- Closes the back of a dispensing pump's case, lets its plugs in and its warm air out. Heights are from the underside; x is from the centre plane, positive to the right seen from the front.
- It fits between side panels 82 mm apart and covers the ends of floor and lid, 148 mm high in all.
- M3 threads wait at x = ±22 mm, at heights 9, 72.5 and 139 mm, and on two spacers of an inner drip roof at 123.5 mm.
- That roof seals against the panel from 117.5 to 129.5 mm, by foam.
- Two RJ45 sockets need a 33.4 × 15 mm opening centred at x = −6.8, height 96.6 mm. The power jack needs 10.4 × 12.4 mm at x = 18, height 95.3 mm.
- The pump draws up to 36 W; air enters low in the sides.
- Hands push with up to 30 N.
- Drips, 70 % ethanol, IP31.
- 300 a year, no tooling budget.

All the threads lie in one plane, so a flat plate is enough: 1.5 mm 5052, laser-cut, tumbled and anodised. It is 81.8 mm wide, which leaves 0.1 mm at each side panel.

- **Screws:** six 3.6 mm holes meet the case's threads and two 3.4 mm holes meet the roof's spacers. The spacers are solid stops, so tightening neither bends the plate nor crushes the foam.
- **Vents:** 16 upright slots of 9.4 × 2.4 mm, about 341 mm² together. They sit between 106.8 and 116.2 mm, above the sockets, where warm air gathers, and below the roof's seal, where inside drips do not reach. The width stays under the 2.5 mm probe of IP3X. The 4 mm pitch leaves 1.6 mm webs, no thinner than the sheet. Three level slots of 64 mm would give 457 mm², but their webs would be too weak for a 30 N push: over 61.6 mm between fixed ends, one web would see 30 × 61.6 / 8 = 231 N·mm, or 385 MPa, where 5052-H32 yields at about 190, and two webs that share the push would be just at yield. An upright web sees at most 30 × 9.4 / 4 = 71 N·mm, or 118 MPa. Under the slots, a strip of 2.7 mm is left over the RJ45 window. Across the window's 33.4 mm it sees 30 × 33.4 / 8 = 125 N·mm, or 124 MPa, even without help from the webs; slots that reached 1 mm lower would leave 1.7 mm, and 196 MPa. Cooling at 36 W is still to be tested.
- **Sockets:** one window serves both RJ45 sockets and another the jack, with 2.9 mm of metal between them.

The model, in FreeCAD:

```python
"""Rear panel."""

import FreeCAD as App
import Part
from FreeCAD import Vector

WIDTH = 85
HEIGHT = 148
SIDE = WIDTH / 2
AXIS_Z = 50
MOUNT_W = 60
MOUNT_TOP = AXIS_Z + MOUNT_W / 2
SHEET = 1.5
INNER = SIDE - SHEET
VENT_W = 2.4
TAB_XS = (-22, 22)
FLANGE_H = 15
FLANGE_HOLE_H = 9
ROOF_Z = HEIGHT - FLANGE_H - 0.5
ROOF_SCREW_Z = ROOF_Z - FLANGE_HOLE_H
BOARD_T = 1.6
BOARD_Z = MOUNT_TOP + 8
BUS_XS = (-15.2, 1.6)
JACK_X = 18
SOCKET_WINDOWS = [(sum(BUS_XS) / 2, 7, 33.4, 15), (JACK_X, 5.7, 10.4, 12.4)]  # x, height over the board, size
PANEL_SCREWS = [(x, z) for x in TAB_XS for z in (FLANGE_HOLE_H, MOUNT_TOP + SHEET - FLANGE_HOLE_H, HEIGHT - FLANGE_HOLE_H)]
ROOF_NUTS = [(x, ROOF_SCREW_Z) for x in TAB_XS]
OUTLET_XS, OUTLET_Z, OUTLET_L = range(-30, 31, 4), 111.5, 9.4  # upright, so that the webs are short enough for a push of 30 N


def slot(x, y, length, width):
    """An upright slot through the sheet."""
    r = width / 2
    h = length / 2 - r
    edges = [
        Part.LineSegment(Vector(x + r, y - h, 0), Vector(x + r, y + h, 0)).toShape(),
        Part.Arc(Vector(x + r, y + h, 0), Vector(x, y + h + r, 0), Vector(x - r, y + h, 0)).toShape(),
        Part.LineSegment(Vector(x - r, y + h, 0), Vector(x - r, y - h, 0)).toShape(),
        Part.Arc(Vector(x - r, y - h, 0), Vector(x, y - h - r, 0), Vector(x + r, y - h, 0)).toShape(),
    ]
    return Part.Face(Part.Wire(edges)).extrude(Vector(0, 0, SHEET))


def window(x, y, w, h, radius):
    """A rectangular window through the sheet with rounded corners."""
    box = Part.makeBox(w, h, SHEET, Vector(x - w / 2, y - h / 2, 0))
    return box.makeFillet(radius, [e for e in box.Edges if e.BoundBox.ZLength > SHEET / 2])


panel = Part.makeBox(2 * (INNER - 0.1), HEIGHT, SHEET, Vector(0.1 - INNER, 0, 0))

cutouts = [Part.makeCylinder(1.8, SHEET, Vector(x, z, 0)) for x, z in PANEL_SCREWS]
cutouts += [Part.makeCylinder(1.7, SHEET, Vector(x, z, 0)) for x, z in ROOF_NUTS]
cutouts += [slot(x, OUTLET_Z, OUTLET_L, VENT_W) for x in OUTLET_XS]
cutouts += [window(x, BOARD_Z + BOARD_T + z, w, h, 0.5) for x, z, w, h in SOCKET_WINDOWS]

result = panel.cut(cutouts)
Part.show(result)
```
